- Carries oil between a thermostat's remote bulb and the capsule in its box.
- Datum: middle of the box's front face, x right, y up, z forward.
- Capsule: Ø1.3 bore on (29.5, 0), open to the rear at z −39. The box's floor is at z −52.
- Two live tabs end at x −15.7, y ±7.5; their wires run on to the left. The tube is earthed.
- Sleeve: insulating silicone, Ø2.5 with a Ø1.5 bore, on the tube from the capsule at z −39 to x −49.5, just short of the clamp.
- Exit: through the left wall, about square to it, at (−62, 0, −20). It is clamped just inside, between x −58 and −50.
- Bulb: a neck of Ø1.3 bore, 7 mm deep; it holds 1000 mm³ of oil.
- Outside the box, 750 mm or more must be free, and installers uncoil it by hand.
- Air round the box may change by 10 K and shift the reading by 2 K at most. The capsule already holds 88 mm³.
- Oil pressure to 4 bar. 50,000 yearly.

A shift of 2 K in 10 allows 200 mm³ of oil outside the bulb, and the capsule takes 88. That leaves 112 mm³ for a tube of about 1 m. A 0.3 mm bore holds 0.071 mm² × 1020 mm = 72 mm³.

The tube is soft copper, Ø1.2, which bends by hand and brazes at both ends. The 0.45 mm wall is thick for 4 bar, but it resists kinking. No bend is tighter than 5.5 mm.

From the capsule it runs to the rear and turns left at z −46, behind the switch. At x −43, some 27 mm past the tabs, it comes forward between the two wires. The sleeve insulates it from them, and is slid on before the bulb is brazed. It then turns left at y 0 and runs straight through the clamp to the wall.

Outside, nearly 900 mm is wound into a loose coil in front of the box, ready to be pulled out.

The part in CadQuery (millimetres):

```python
"""Capillary.

The origin is 43.75 below the brief's datum, level with the box's underside; x right, y to the rear, z up.
BOX turns the brief's coordinates into these.
"""

import math

import cadquery as cq

IN_H = 80
WALL = 2
PLAY = 0.25
SKIRT = 1.5
LID_OUT = WALL + PLAY + SKIRT
LID_H = IN_H + 2 * LID_OUT
KNOB_X = 29.5
PILLAR_L = 12
PILLAR_Z = -4
EXIT_Z = -20
MODULE_Z = PILLAR_Z - PILLAR_L
FRAME_Z = -16
FOIL = 0.1
NECK_H = 3
CUP_Z = FRAME_Z + NECK_H + FOIL / 2
TUBE_D, TUBE_BORE = 1.2, 0.3
RUN_Z = -46
RISE_X = -43
RUN_R = 6
BULB_L = 66
BULB_TIP = (-67.5, 3, 3)
BULB_ANGLE = -29.5
SOCKET_L = 7
BOX = cq.Location(cq.Vector(0, 0, LID_H / 2), cq.Vector(1, 0, 0), 90)
DIAL = BOX * cq.Location(cq.Vector(KNOB_X, 0, 0))
MODULE = DIAL * cq.Location(cq.Vector(0, 0, MODULE_Z), cq.Vector(0, 0, 1), 180)
BULB = (
    cq.Location(cq.Vector(*BULB_TIP), cq.Vector(0, 0, 1), BULB_ANGLE)
    * cq.Location(cq.Vector(0, 0, 0), cq.Vector(0, 1, 0), 90)
)


def at(frame, x, y, z):
    return (frame * cq.Location(cq.Vector(x, y, z))).toTuple()[0]


ROUTE = [
    (*at(MODULE, 0, 0, CUP_Z - 1), 0), *[(*at(BOX, x, 0, z), RUN_R) for x, z in ((KNOB_X, RUN_Z), (RISE_X, RUN_Z), (RISE_X, EXIT_Z))],
    (*at(BOX, -63.9, 0, EXIT_Z), 5.5),  # the tightest bend; it starts inside the wall, which the tube leaves about 12 degrees off square
    (-84, -8, 23.5, 38), (-79, -47, 14.5, 46),
    (-47, -74, 16, 23), (-14, -58, 18.5, 26), (-17, -10, 17.5, 19), (-51, -25, 15.5, 42), (-78, -50, 9, 25),
    (-37, -93, 6.5, 19), (-17, -54, 13, 34), (-18, -20, 15.5, 23), (-70, -21, 13.5, 23), (-64, -61, 6, 31),
    (-42, -88, 4, 19), (-3, -40, 14, 29), (-47, -8, 12.5, 16), (-65, -41, 8, 51),
    (-60, -81, 0, 19), (-29, -73, 4.5, 21), (-2, -40, 12, 34), (-38, -2, 10, 18), (-65, -31, 10.5, 58),
    (-74, -78, 0.5, 17), (-28, -75, 1, 43), (*at(BULB, 0, 0, BULB_L + 9.5), 7), (*at(BULB, 0, 0, BULB_L - SOCKET_L), 0)]
corners = ROUTE
d = TUBE_D
bore = TUBE_BORE


def rounded_route(corners):
    """Straight runs through the corners (x, y, z, radius), joined by tangent arcs."""
    points = [cq.Vector(*c[:3]) for c in corners]
    edges = []
    start = points[0]
    for before, corner, after, (*_, radius) in zip(points, points[1:], points[2:], corners[1:]):
        back = (before - corner).normalized()
        ahead = (after - corner).normalized()
        half = back.getAngle(ahead) / 2
        setback = radius / math.tan(half)
        arc_start = corner + back * setback
        arc_mid = corner + (back + ahead).normalized() * (radius / math.sin(half) - radius)
        arc_end = corner + ahead * setback
        edges.append(cq.Edge.makeLine(start, arc_start))
        edges.append(cq.Edge.makeThreePointArc(arc_start, arc_mid, arc_end))
        start = arc_end
    edges.append(cq.Edge.makeLine(start, points[-1]))
    return cq.Wire.assembleEdges(edges)


route = rounded_route(corners)

tube = (
    cq.Workplane("ZX", origin=corners[0][:3])
    .circle(d / 2)
    .circle(bore / 2)
    .sweep(route, transition="transformed")
)

result = tube
```
